- Upright between the floor plate and the top plate of a robot's stand. Both plates are welded to it.
- Datum: centre of the floor plate's upper face. The top plate's underside is 218 mm above it.
- The robot stands off centre, at x −82, y −94 mm. It brings up to 500 Nm of overturning moment and 433 Nm of twist about the vertical.
- Floor anchors stand at x ±235, y ±185 mm and need a socket spanner from above, so stay inside a 300 mm square.
- Four ribs will be welded to the middle of its sides.
- Workshop air, occasional splashes.
- Quantity: 1,000 a year.

Twist and bending come from every direction, so a closed section suits better than an open one. Square tube also gives the four ribs flat sides to stand on. It needs only two saw cuts, 218 mm apart, and paint after welding.

The section is 200 × 200 × 6 mm in S235. It leaves the anchors free: its sides are 85 mm from the nearer anchor line. Bending is 500 Nm on 283 cm³, or 1.8 MPa. Twist gives 433 Nm / (2 × 194² × 6 mm³), or about 1 MPa. Strength would allow far less steel. The wide section is there for stiffness, and it brings the weld lines out under the robot's off-centre foot. The outer corners have the tube's 12 mm radius.

The model, in build123d:

```python
"""Column."""

from functools import cache
from build123d import *

STAND = 250
PLATE = 16
COLUMN, COLUMN_WALL, COLUMN_CORNER = 200, 6, 12
COLUMN_HEIGHT = STAND - 2 * PLATE


@cache
def make_column():
    with BuildPart() as column:
        with BuildSketch():
            RectangleRounded(COLUMN, COLUMN, COLUMN_CORNER)
            RectangleRounded(COLUMN - 2 * COLUMN_WALL, COLUMN - 2 * COLUMN_WALL, COLUMN_CORNER - COLUMN_WALL, mode=Mode.SUBTRACT)
        extrude(amount=COLUMN_HEIGHT)
    return column.part


result = make_column()
```
